Links the two planetary stages of a screwdriver: it carries the first stage's planets and drives the second. Stations in mm from the front face of its bearing.

- Bearing, bore 5: 0 to 5.
- Second-stage planets: 5.6 to 20.4; three, 21 teeth, module 0.5, on a 9.75 radius. They need an 18-tooth sun.
- Their cage ends at 25 and has an 11.4 bore, through which this part is inserted.
- First-stage planets turn on three 4 mm pins at a 9.75 radius. Their thrust washers lie on this part at 35.
- The motor's sun starts at 35.6 and limits the part's end float.
- The ring gear's teeth leave 29.1 mm clear.
- 8.1 N m peak, 4,100 rpm, grease.
- Yearly need: 300.

Sun and carrier are one piece, because a joint between them would have to carry 8.1 N m inside an 11.4 mm hole. It is turned from 16MnCr5; the sun is cut on a gear shaper and case-hardened, which gives hard teeth over a tough core.

- The sun is 10 mm across its tips, so it passes the cage. It covers the planets' full width.
- Behind it the neck is 7.5 mm, just under the 7.75 mm tooth root, so the shaper cutter runs out freely. A hob doesn't fit: the disc stands 9.6 mm behind the teeth, and a 25 mm hob needs 12.2 mm to finish them. Shear there is 16 x 8,080 / (π x 7.5³) = 98 MPa, and a 1 mm radius eases the step to the disc.
- The disc is 27.5 mm across and 5 mm thick, with three reamed holes that grip the pins.
- A 5 mm journal centres the front. The planets centre the rear, so no second bearing is needed.
- A 4 mm boss ends 0.2 mm from the motor's sun and limits end float.

CAD program (FreeCAD, mm):

```python
"""First carrier."""

from math import acos, cos, degrees, pi, radians, sin, sqrt, tan
import FreeCAD as App
import Part
from FreeCAD import Vector

Z = Vector(0, 0, 1)
PRESS = 0.02
LEAD_IN = 0.3  # chamfer at the mouth of a reamed or tapped hole


def polar(radius, angle, z=0):
    return Vector(radius * cos(radians(angle)), radius * sin(radians(angle)), z)


B685 = (5, 11, 5)
PILOT_BEARING_Z = 461
MODULE = 0.5
SUN = 18
PLANET = 21
BACKLASH = 0.05
PLANET_ANGLES = (0, 120, 240)
PLANET_R = MODULE * (SUN + PLANET) / 2
SUN_D = MODULE * (SUN + 2)
SUN_NECK_D = 7.5
CAGE_D = 27.5
CAGE_WINDOW_Z = (466, 482)
PLANET_PIN_D = 4
WIDE_PLANET_L = 14.8
DISC_Z = 491
DISC_END_Z = 496
THRUST_T = 0.5
END_PLAY = 0.1
WIDE_PLANET_Z, NARROW_PLANET_Z = (z + THRUST_T + END_PLAY for z in (CAGE_WINDOW_Z[0], DISC_END_Z))


def section_point(d, z):
    """Point of the half section at a diameter and a station; the origin is the front face."""
    return Vector(d / 2, 0, z - PILOT_BEARING_Z)


def flank(teeth, inner, outer, thickness):
    """Points (radius, half angle) up the involute flank of a 20 degree tooth."""
    pitch, involute = MODULE * teeth / 2, lambda a: tan(a) - a
    base = pitch * cos(radians(20))
    start = max(base, inner)
    half = lambda r: degrees(thickness / 2 / pitch + involute(radians(20)) - involute(acos(min(base / r, 1))))
    return [(r, half(r)) for r in (start + (outer - start) * k for k in (0, 0.4, 1))]


def gear_outline(teeth, z):
    """A spur gear with a tooth on +x."""
    pitch = MODULE * teeth / 2
    inner, outer = pitch - 1.25 * MODULE, pitch + MODULE
    side = flank(teeth, inner, outer, pi * MODULE / 2 - BACKLASH)
    edges = []
    for k in range(teeth):
        a = 360 * k / teeth
        up = [polar(r, a - half, z) for r, half in side]
        down = [polar(r, a + half, z) for r, half in reversed(side)]
        root = polar(inner, a - side[0][1], z)
        root_end = polar(inner, a + side[0][1], z)
        next_root = polar(inner, a + 360 / teeth - side[0][1], z)
        if side[0][0] > inner:
            edges.append(Part.LineSegment(root, up[0]).toShape())
        edges.append(Part.Arc(*up).toShape())
        edges.append(Part.LineSegment(up[-1], down[0]).toShape())
        edges.append(Part.Arc(*down).toShape())
        if side[0][0] > inner:
            edges.append(Part.LineSegment(down[-1], root_end).toShape())
        edges.append(Part.LineSegment(root_end, next_root).toShape())
    return Part.Face(Part.Wire(edges))


SUN_Z, NECK_ROOT_R = (CAGE_WINDOW_Z[0] + 0.5, WIDE_PLANET_Z + WIDE_PLANET_L), 1
BOSS_D, BOSS_END_Z = 4, NARROW_PLANET_Z - 2 * END_PLAY  # the carrier's end float stops on the rotor's sun
CHAMFER = 0.3

# Shaft, disc and boss
front = Part.makePolygon([
    section_point(0, PILOT_BEARING_Z),
    section_point(B685[0] - 2 * CHAMFER, PILOT_BEARING_Z),
    section_point(B685[0], PILOT_BEARING_Z + CHAMFER),
    section_point(B685[0], CAGE_WINDOW_Z[0]),
    section_point(6.5, CAGE_WINDOW_Z[0]),
    section_point(6.5, SUN_Z[1]),
    section_point(SUN_NECK_D, SUN_Z[1]),
    section_point(SUN_NECK_D, DISC_Z - NECK_ROOT_R),
])
neck_root = Part.Arc(
    section_point(SUN_NECK_D, DISC_Z - NECK_ROOT_R),
    section_point(SUN_NECK_D + 2 * NECK_ROOT_R * (1 - sqrt(0.5)), DISC_Z - NECK_ROOT_R * (1 - sqrt(0.5))),
    section_point(SUN_NECK_D + 2 * NECK_ROOT_R, DISC_Z),
).toShape()
rear = Part.makePolygon([
    section_point(SUN_NECK_D + 2 * NECK_ROOT_R, DISC_Z),
    section_point(CAGE_D - 2 * CHAMFER, DISC_Z),
    section_point(CAGE_D, DISC_Z + CHAMFER),
    section_point(CAGE_D, DISC_END_Z - CHAMFER),
    section_point(CAGE_D - 2 * CHAMFER, DISC_END_Z),
    section_point(BOSS_D, DISC_END_Z),
    section_point(BOSS_D, BOSS_END_Z),
    section_point(0, BOSS_END_Z),
    section_point(0, PILOT_BEARING_Z),
])
half_section = Part.Face(Part.Wire(front.Edges + [neck_root] + rear.Edges))
carrier = half_section.revolve(Vector(0, 0, 0), Z, 360)

# Sun gear, its front tooth tips chamfered by a 45 degree cone
sun_start, sun_length = SUN_Z[0] - PILOT_BEARING_Z, SUN_Z[1] - SUN_Z[0]
sun = gear_outline(SUN, sun_start).extrude(Z * sun_length)
tip_r = SUN_D / 2 - CHAMFER
sun = sun.common(Part.makeCone(tip_r, tip_r + sun_length, sun_length, Vector(0, 0, sun_start)))
carrier = carrier.fuse(sun).removeSplitter()

# Planet pin holes, reamed through the disc
pin_r = (PLANET_PIN_D - PRESS) / 2
disc_start, disc_end = DISC_Z - PILOT_BEARING_Z, DISC_END_Z - PILOT_BEARING_Z
for a in PLANET_ANGLES:
    hole = Part.makeCylinder(pin_r, disc_end - disc_start + 1, polar(PLANET_R, a, disc_start - 0.5))
    lead_in = Part.makeCone(pin_r - LEAD_IN, pin_r + LEAD_IN, 2 * LEAD_IN, polar(PLANET_R, a, disc_end - 2 * LEAD_IN))
    carrier = carrier.cut(hole).cut(lead_in)

result = carrier
Part.show(result)
```
